Four of these raise and lower a mower's cutting deck. Each is fixed to a steel tube, 25 mm across, and carries a hanger on an M8 bolt.

Needed motion: the tube turns 71 degrees. The hanger's bolt starts 28 degrees above the horizontal through the tube's axis and must come down by 77 mm.

Worst load: the drive can put 65 N m on the tube, and with one corner of the deck caught a single arm takes it all. The hanger pulls about 8 mm outside the arm's outer face.

Stop: if the deck rides over a mound, a 6 mm upright plate on it, in the arm's plane, rises under the tube. At the top setting the plate's edge is 24.5 mm below the tube's axis. It may rise 5 mm more, turning the arm up with it, and must then meet solid metal.

Surroundings: wet grass, under the floor, whose sheet lies 51 mm above the tube's axis. The hanger measures 65 mm between its eyes, and can be set 3 mm longer or shorter to level the deck. Yearly need: 800.

The motion fixes the length: 77 / (sin 28 + sin 43) = 67 mm between tube and bolt.

I cut the arm from 6 mm mild steel by laser and weld it round the tube. A flat plate does the whole job, and zinc plating follows the welding. The tube passes through a 25.3 mm hole, which locates the arm for the weld. The bolt's hole is 8.2 mm.

Round the tube the outline is a boss of 19.5 mm radius. That is the stop: 24.5 less 19.5 leaves the 5 mm of rise, and since the boss is round there, a few degrees more or less at the arm don't change that height. From the boss the sides run straight to a 12 mm radius round the bolt.

At 51 mm the floor leaves little room over that end. At the stop the arm stands at 34.1 degrees and reaches 67 x sin 34.1 + 12 = 49.6 mm above the tube's axis, 1.4 mm under the floor. With a hanger set 3 mm longer it would need 38 degrees and 53 mm, so it would strike the floor before the plate met the boss. Shortening the other hangers by 3 mm instead would lift the deck, and leave the plate only about 2 mm of its 5 mm rise. A slimmer end on the arm wouldn't do either: the hanger's own eye, 22 mm across, would still reach 52 mm. So as things stand the arm misses the need for a hanger set 3 mm longer, and I ask the floor's designer to raise the sheet by 4 mm, to 55 mm above the tube's axis, which leaves 1.8 mm over the arm with the longest hanger. Two press nuts of the loudspeaker's grille, on the side wall, then stand only 0.6 mm above the sheet, so its seam is welded from below there. Under a floor at 51 mm no hanger may be set longer than 65 mm.

Beside the tube's hole the arm is about 36 mm deep. A caught corner bends it there with 970 N x 54 mm / 1,325 mm³, about 40 MPa. The hanger's offset of about 11 mm from the plate's middle twists the narrow end with roughly 40 MPa of shear. Both are far below what the steel bears.

The part in CadQuery (millimetres):

```python
"""Lift arm."""

import math
import cadquery as cq

ARM_T = 6
ARM_L = 67
ROCK_D = 25
ROCK_BOSS = 19.5
EYE_R = 12
EYE_HOLE = 8.2


def polar(r, degrees):
    return r * math.cos(math.radians(degrees)), r * math.sin(math.radians(degrees))


angle = math.degrees(math.acos((ROCK_BOSS - EYE_R) / ARM_L))
boss_x, boss_y = polar(ROCK_BOSS, angle)
eye_x, eye_y = polar(EYE_R, angle)

result = (
    cq.Workplane("XY")
    .moveTo(boss_x, boss_y)
    .threePointArc((-ROCK_BOSS, 0), (boss_x, -boss_y))
    .lineTo(ARM_L + eye_x, -eye_y)
    .threePointArc((ARM_L + EYE_R, 0), (ARM_L + eye_x, eye_y))
    .close()
    .moveTo(0, 0)
    .circle(ROCK_D / 2 + 0.15)
    .moveTo(ARM_L, 0)
    .circle(EYE_HOLE / 2)
    .extrude(ARM_T)
)
```
